Needed: 200,000 a year of the fixed pin that joins a roller's bearing to its steel mounting plate, for the life of the unit.

Heights are from the plate's underside, z = 0.

- Plate: 4 mm thick, 12.2 mm hole, countersunk 90° to 16.5 mm from below. An engine face touches the underside, so nothing may stand below z = 0.
- Bearing: 17 mm bore (0 / −0.008), 12 mm wide, engine-side face at z = 13. Its inner ring is 23 mm outside with 0.6 mm edge radii. Seals start right outside that ring and turn; do not touch them.
- The inner ring stands still and must be located both ways. At worst 0.004 mm of bearing play is left for its fit.
- Belt load: 500 N radial at z = 19.3.
- The roller's front is at z = 32.5; stay behind it.
- Nothing may work loose from −30 to 120 °C.

A threaded joint could work loose, so both ends are riveted. That calls for soft steel: C10C, cold headed and plated, with journal and shoulder ground to fit the bearing.

- **Collar:** 23 mm across and 9 mm high. It spans plate to bearing, touching only the inner ring there.
- **Journal:** 16.99 mm, g6. The ring stands still, so it needs no tight fit; at most 0.002 mm of play is lost. The 0.5 mm root radius clears the ring's 0.6 mm edge.
- **Head:** 23 mm across and 2.5 mm high, formed over the inner ring, up to z = 27.5.
- **Tail:** an 8 mm hollow lets it flare into the countersink, ending 0.3 mm inside the plate.

The belt tips the collar with 500 × 15.3 = 7,650 N mm. About its edge, 11.1 mm out, that pulls 690 N on the tail's 67 mm², or 10 MPa. Riveting may swell the journal; check first samples for free turning.

The model, in OpenSCAD:

```openscad
// Stud.

$fn = 96;

BORE = 17;
BEARING_W = 12;
BEARING_EDGE = 0.6;
PLATE_T = 4;
RIVET_D = 12.2;
SINK_D = 16.5;
HEAD_D = 23;
HEAD_H = 2.5;
HEAD_R = 1;
DISH_D = 17;
DISH_H = 0.3;
JOURNAL_D = BORE - 0.01;  // g6 in the 6203 bore: the inner ring stands still under its load
NECK_R = 0.5;
COLLAR_D = 23;
COLLAR_H = 9;
COLLAR_R = 0.4;
RELIEF_R = 0.4;
CUP_D = 8;  // the hollow tail is flared into the countersink; its hollow takes up the plate's tolerance
CUP_Z = 3;
FLARE = 1.2;
TAIL_SUNK = 0.3;  // the tail stays clear of the engine
BEARING_Z = PLATE_T + COLLAR_H;
HEAD_Z = BEARING_Z + BEARING_W;
SINK_H = (SINK_D - RIVET_D) / 2;

function unit(v) = v / norm(v);

// Arc of radius r in the square corner p, on the way from a to b.
function corner_arc(a, p, b, r) =
    let (u = unit(a - p), v = unit(b - p))
    [for (t = [0 : 360 / $fn : 90]) p + r * (u * (1 - sin(t)) + v * (1 - cos(t)))];

// Outline through points [x, y] or, where the corner is rounded, [x, y, radius].
function round_corners(points) =
    let (n = len(points), xy = [for (p = points) [p[0], p[1]]])
    [for (i = [0 : n - 1])
        each is_undef(points[i][2])
            ? [xy[i]]
            : corner_arc(xy[(i + n - 1) % n], xy[i], xy[(i + 1) % n], points[i][2])];

top = HEAD_Z + HEAD_H;
tail = [
    [CUP_D / 2, TAIL_SUNK + FLARE],
    [CUP_D / 2 + FLARE, TAIL_SUNK],
    [SINK_D / 2 - TAIL_SUNK, TAIL_SUNK],
    [RIVET_D / 2, SINK_H],
    [RIVET_D / 2, PLATE_T],
];
head = [
    [HEAD_D / 2, HEAD_Z, HEAD_R],
    [HEAD_D / 2, top, HEAD_R],
    [DISH_D / 2 + DISH_H, top],
    [DISH_D / 2, top - DISH_H],
    [0, top - DISH_H],
];

// Half the stud: the tail, then collar and journal, then the head.
module stud_section() {
    difference() {
        polygon(round_corners([
            [0, CUP_Z],
            [CUP_D / 2, CUP_Z, NECK_R],
            each tail,
            [COLLAR_D / 2, PLATE_T, COLLAR_R],
            [COLLAR_D / 2, BEARING_Z, COLLAR_R],
            [JOURNAL_D / 2, BEARING_Z, NECK_R],
            [JOURNAL_D / 2, HEAD_Z, BEARING_EDGE],
            each head,
        ]));
        translate([RIVET_D / 2 + RELIEF_R, PLATE_T])
            circle(r = RELIEF_R);
    }
}

module stud() {
    rotate_extrude()
        stud_section();
}

stud();
```
